This shaft carries the rotor of a mains motor and drives a plunger pump directly, at 15,000 rpm and up to 1.3 N·m; 3,000 are made a year. In mm from its front end, it runs in a needle bearing without inner ring (bore 9, 0 to 12), a 6002 ball bearing (80 to 89, fitted over the front end and held by a 15 x 1 circlip in front of it) and a 608 (227.5 to 234.5), and between the first two it turns a second needle bearing without inner ring (bore 12, 13.7 to 25.7), whose centre circles the axis at 1.5 under 1.5 kN. An oil seal for 14 runs at 31.5 to 38.5, a fan of bore 17.5 sits at 96.5 to 108.5, and at least 1.4 of moulded insulation must part the shaft from the rotor core (bore 15.4, 131.5 to 181.5) and the commutator (bore 13, 199.5 to 219.5).

Needles run straight on the shaft, so it is 20MnCr5: the pump's end is case hardened and ground, and the core stays tough.

The eccentric is part of the shaft. At 12 mm across and 1.5 mm off centre it just fits within the 15 mm bearing seat, so the 6002 slides over it. A cone behind the front journal leads it into its needle bearing.

The front journal is the weak place. It takes about 1.25 kN, 6.3 mm from the step, where the undercut leaves 8.6 mm: 7.9 N·m / 62 mm³ ≈ 126 N/mm².

Behind the 15 mm bearing seat the diameters grow to a 19 mm collar, which stops the fan. Behind it the shaft drops to 12 mm under the core, which leaves 1.7 mm for insulation, and to 10 mm under the commutator, which leaves about 1.5 mm. These seats are knurled so that the moulding can't turn.

CAD program (FreeCAD, mm):

```python
"""Armature shaft. Its front end is the pump's eccentric, which stands toward +z behind a cone that leads it into its bearing. The seats of fan and insulation are knurled. The shaft's front end lies at y = 111.5."""

import FreeCAD as App
import Part
from FreeCAD import Vector
import math

PY = Vector(0, 1, 0)
GROOVE_R = 0.6
PLINTH_Y = 124
THROW = 1.5
NEEDLE, NOSE_BEARING = (12, 19, 12), (9, 13, 12)  # NK 12/12, HK 0912
SMALL_BEARING, MAIN_BEARING = (8, 22, 7), (15, 32, 9)  # 608, 6002
NOSE_BEARING_Y = PLINTH_Y - NOSE_BEARING[2] - 0.5
SNAP_Y = 138.3
SHAFT_SEAL = (14, 24, 7)
MAIN_BEARING_Y = 191.5
MAIN_BACK_Y = MAIN_BEARING_Y + MAIN_BEARING[2]
SHAFT_CLIP_GROOVE = (14.3, MAIN_BEARING_Y - 1.1, 1.1)
FAN_Y = 208
FAN_W = 12
FAN_SEAT_D = 17.5
FAN_COLLAR = (19, 3)
CORE_SEAT_D = 12
TAIL_D = 10
COMMUTATOR_Y = 311
COMMUTATOR_L = 20
CREEPAGE = 8
SLEEVE_Y, TAIL_Y, REAR_BEARING_Y = FAN_Y + FAN_W + FAN_COLLAR[1], COMMUTATOR_Y - 4, COMMUTATOR_Y + COMMUTATOR_L + CREEPAGE
JOURNAL_R, MAIN_JOURNAL_R, SHAFT_END_Y = SMALL_BEARING[0] / 2, MAIN_BEARING[0] / 2 + 0.003, REAR_BEARING_Y + SMALL_BEARING[2]  # k5 for the 6002
NOSE_JOURNAL_R, CAM_R = NOSE_BEARING[0] / 2 - 0.002, NEEDLE[0] / 2 - 0.002  # h5, as raceways of the needles
CAM_Y, CAM_END_Y, CAM_LEAD, TRACK_R = PLINTH_Y - 0.2, SNAP_Y, 2.6, SHAFT_SEAL[0] / 2
SHAFT_FRONT = [(NOSE_JOURNAL_R - 0.6, NOSE_BEARING_Y), (NOSE_JOURNAL_R, NOSE_BEARING_Y + 1.2), (NOSE_JOURNAL_R, CAM_Y), (NOSE_JOURNAL_R + 0.6, CAM_Y), (MAIN_JOURNAL_R, CAM_Y + CAM_LEAD),
               (MAIN_JOURNAL_R, MAIN_BACK_Y), (MAIN_JOURNAL_R + 1, MAIN_BACK_Y), (MAIN_JOURNAL_R + 1, FAN_Y - 1), (FAN_SEAT_D / 2 + 0.03, FAN_Y), (FAN_SEAT_D / 2 + 0.03, FAN_Y + FAN_W),
               (FAN_COLLAR[0] / 2, FAN_Y + FAN_W)]
SEAL_TRACK = [(TRACK_R + 1, CAM_END_Y), (TRACK_R - 1.5, CAM_END_Y, 1), (TRACK_R, CAM_END_Y + 4, 2), (TRACK_R, MAIN_BEARING_Y - 5, 1), (TRACK_R + 1, MAIN_BEARING_Y - 2)]  # with a lead-in of 20 degrees
KNURLED_SEATS = [(CORE_SEAT_D, SLEEVE_Y, TAIL_Y), (TAIL_D, TAIL_Y, REAR_BEARING_Y)]  # under the sleeve: diameter, from, to
SHAFT_REAR = [(FAN_COLLAR[0] / 2, SLEEVE_Y), *((d / 2, y) for d, *ends in KNURLED_SEATS for y in ends), (JOURNAL_R, REAR_BEARING_Y), (JOURNAL_R, SHAFT_END_Y - 0.5), (JOURNAL_R - 0.5, SHAFT_END_Y)]
FRONT_SHOULDERS = [(NOSE_JOURNAL_R, CAM_Y, -1), (MAIN_JOURNAL_R, MAIN_BACK_Y, -1), (*SHAFT_FRONT[-2], -1)]  # radius of the seat, y, and which way the seat runs
REAR_SHOULDERS = [(JOURNAL_R, REAR_BEARING_Y, 1), *((d / 2, y, 1) for d, y, _ in reversed(KNURLED_SEATS))]


def outline(corners, z=0):
    """The face within corners (u, v) or (u, v, radius), at height z."""
    points, ends, arcs = [Vector(c[0], c[1], z) for c in corners], [], []
    for k, (corner, p) in enumerate(zip(corners, points)):
        radius = corner[2] if len(corner) > 2 else 0
        if not radius:
            ends.append((p, p))
            arcs.append([])
            continue
        back, on = (points[k - 1] - p).normalize(), (points[(k + 1) % len(points)] - p).normalize()
        half = back.getAngle(on) / 2
        start, end = p + back * (radius / math.tan(half)), p + on * (radius / math.tan(half))
        middle = p + (back + on).normalize() * (radius / math.sin(half) - radius)
        ends.append((start, end))
        arcs.append([Part.Arc(start, middle, end).toShape()])
    edges = []
    for k in range(len(points)):
        edges += arcs[k]
        edges.append(Part.makeLine(ends[k][1], ends[(k + 1) % len(points)][0]))
    return Part.Face(Part.Wire(edges))


def turn_y(profile, z=0):
    """Revolves a half section (r, y) about the machine's axis, or about a parallel to it at height z."""
    return outline(profile, z).revolve(Vector(0, 0, z), PY, 360)


def to_axis(profile):
    """The half section between a turned profile and the axis."""
    return [(0, profile[0][1]), *profile, (0, profile[-1][1])]


def groove(d, start, width, radius=0):
    """The half section of a groove in a shaft."""
    return [(d / 2, start, radius), (d / 2 + 6, start), (d / 2 + 6, start + width), (d / 2, start + width, radius)]


def undercut(r, shoulder, way):
    """The half section of an undercut DIN 509 E 0.6 x 0.2, where a seat that runs that way meets its shoulder."""
    return [(r + 0.2, shoulder + 2.8 * way), (r - 0.2, shoulder + 1.3 * way), (r - 0.2, shoulder, GROOVE_R), (r + 0.8, shoulder)]


shaft = turn_y(to_axis(SHAFT_FRONT + SHAFT_REAR))
shaft = shaft.cut(turn_y(SEAL_TRACK)).removeSplitter()
shaft = shaft.cut(turn_y(groove(*SHAFT_CLIP_GROOVE))).removeSplitter()
for shoulder in FRONT_SHOULDERS + REAR_SHOULDERS:
    shaft = shaft.cut(turn_y(undercut(*shoulder))).removeSplitter()
shaft = shaft.cut(turn_y(groove(2 * CAM_R, CAM_Y - 1, CAM_END_Y - CAM_Y + 2, GROOVE_R), THROW)).removeSplitter()

result = shaft
Part.show(result)
```
